- Bright backing for one headlamp of a toy car, between a 3 mm LED and a clear lens.
- Datum: the LED's tip, on its axis; x outboard, y rearward, z up, in mm. The LED shines forward.
- Pocket corners (x, z): (-10.2, -5), (-10.2, -2.6), (-11.8, -1.6), (-11.8, 0.6), (-10, 1.6), (-9, 3.5), (9.4, 3), (10.2, -5.6).
- The pocket's floor lies at y = 1.6 on the axis and runs back by 0.386 per mm outboard.
- The lens has two 2 mm pegs at x = -7.4 and 6.7, z = -0.6, which enter the floor. Their shoulders taper to 3.4 mm inboard and 3.2 mm outboard, and stop 1.4 in front of it.
- The lens's inner face crosses the axis about 3.5 ahead of the tip.
- No load. 100,000 a year, indoors.

The lens's shoulders already stop 1.4 mm off the floor, so a plate of that depth, slanted like the floor, is clamped there and needs no fastening of its own. Two 2.2 mm holes let the lens's pegs through with 0.2 mm of play.

Round the LED a boss stands about 1.9 mm in front of the plate. Its mouth is 5 mm wide and narrows toward the LED's tip, which throws stray light forward. The LED comes through a 3.3 mm hole behind it. The boss stays clear of the lens.

The plate nearly fills the pocket, so little blue shows round its edge. It is moulded in ABS with all holes along the LED's axis, which keeps the tool to two plates. Silver paint makes it reflect.

CAD program (build123d, mm):

```python
"""Right reflector. The LED's tip lies at (39.6, 9.04, 57.2) here; the axes point as in the brief."""

import functools
import math
from build123d import *

DRAFT, CORE_DRAFT = 1, 0.6
PLAY = 0.2
PIN = 2


def spot(axis, p, q, level):
    if isinstance(axis, Plane):
        return axis.from_local_coords((p, q, level))
    return Vector({"X": (level, p, q), "Y": (p, level, q), "Z": (p, q, level)}[axis])


def corners(sketch):
    """Each corner with its radius, the ways to its neighbours, and half the angle between them."""
    for k, c in enumerate(sketch):
        at = Vector(c[0], c[1])
        back, on = ((Vector(n[0], n[1]) - at).normalized() for n in (sketch[k - 1], sketch[(k + 1) % len(sketch)]))
        yield at, c[2] if len(c) > 2 else 0, back, on, math.acos(max(-1, min(1, back.dot(on)))) / 2


def inset(sketch, by):
    turn = math.copysign(1, sum(a[0] * b[1] - a[1] * b[0] for a, b in zip(sketch, [*sketch[1:], sketch[0]])))
    moved = []
    for at, r, back, on, half in corners(sketch):
        inward = (Vector(-on.Y, on.X) + Vector(back.Y, -back.X)).normalized() * turn
        at += inward * (by / math.sin(half))
        moved.append((at.X, at.Y, r and max(r - by * math.copysign(1, inward.dot(back + on)), 0.2)))
    return moved


def outline(axis, sketch, level):
    runs = []
    for at, r, back, on, half in corners(sketch):
        reach, rise = r / math.tan(half), r / math.sin(half) - r
        run = [at + back * reach, at + (back + on).normalized() * rise, at + on * reach] if r else [at]
        runs.append([spot(axis, v.X, v.Y, level) for v in run])
    edges = []
    for run, following in zip(runs, [*runs[1:], runs[0]]):
        if len(run) > 1:
            edges.append(Edge.make_three_point_arc(*run))
        edges.append(Edge.make_line(run[-1], following[0]))
    return Wire(edges)


def prism(axis, sketch, a, b, draft=DRAFT):
    if not draft:
        return Solid.extrude(Face(outline(axis, sketch, a)), spot(axis, 0, 0, b) - spot(axis, 0, 0, a))
    return Solid.make_loft([outline(axis, sketch, a), outline(axis, inset(sketch, abs(b - a) * math.tan(math.radians(draft))), b)], ruled=True)


def cone(axis, at, d, a, b, draft=DRAFT):
    start, high = spot(axis, at[0], at[1], a), abs(b - a)
    plane = Plane(start, z_dir=spot(axis, at[0], at[1], b) - start)
    if not draft:
        return Solid.make_cylinder(d / 2, high, plane)
    return Solid.make_cone(d / 2, d / 2 - high * math.tan(math.radians(draft)), high, plane)


def common(a, *others):
    for b in others:
        a = Compound((a & b).solids())
    return a


def feature(solids, twin=False, mode=Mode.ADD):
    solids = [s for shape in (solids if isinstance(solids, list) else [solids]) for s in shape.solids()]
    add(solids + ([s.mirror(Plane.YZ) for s in solids] if twin else []), mode=mode)


def cut(solids, twin=False):
    feature(solids, twin, Mode.SUBTRACT)


def holes(axis, places, d, a, b, draft=0, lead=0):
    """Cored holes from their mouth a, with a lead-in chamfer, to b, where they are d across."""
    mouth = d + 2 * abs(b - a) * math.tan(math.radians(draft))
    tools = [cone(axis, at, mouth, a, b, draft) for at in places]
    if lead:
        tools += [cone(axis, at, mouth + 2 * lead, a, a + math.copysign(min(lead + 0.2, mouth / 2), b - a), 45) for at in places]
    cut(tools)


LAMP, LAMP_FLOOR = [(29.4, 52.2, 0.8), (29.4, 54.6), (27.8, 55.6, 1.2), (27.8, 57.8, 1.2), (29.6, 58.8), (30.6, 60.7, 0.8), (49, 60.2, 1), (49.8, 51.6, 1)], ((28, 6.2), (49, 14.3))
LAMP_PEGS = [(32.2, 56.6), (46.3, 56.6)]
LED_AT = (39.6, 57.2)


def floor_y(floor, x):
    (x0, y0), (x1, y1) = floor
    return y0 + (y1 - y0) * (x - x0) / (x1 - x0)


def before(floor, shift=0):
    """All that lies in front of a pocket's slanted floor."""
    return prism("Z", [(20, -5), (60, -5), (60, floor_y(floor, 60) + shift), (20, floor_y(floor, 20) + shift)], 20, 70, 0)


@functools.cache
def make_right_reflector():
    with BuildPart() as reflector:
        feature(common(prism("Y", inset(LAMP, 0.05), 16, 2, CORE_DRAFT), before(LAMP_FLOOR)) - before(LAMP_FLOOR, -1.4))
        feature(common(cone("Y", LED_AT, 6.6, 12, 7.4, 3), before(LAMP_FLOOR, -0.5)))
        cut([cone("Y", LED_AT, 5, 7.4, 9.4, 20), cone("Y", LED_AT, 3.3, 9, 14, 0)])
        holes("Y", LAMP_PEGS, PIN + PLAY, 2, 16)
    return reflector.part


result = make_right_reflector()
```
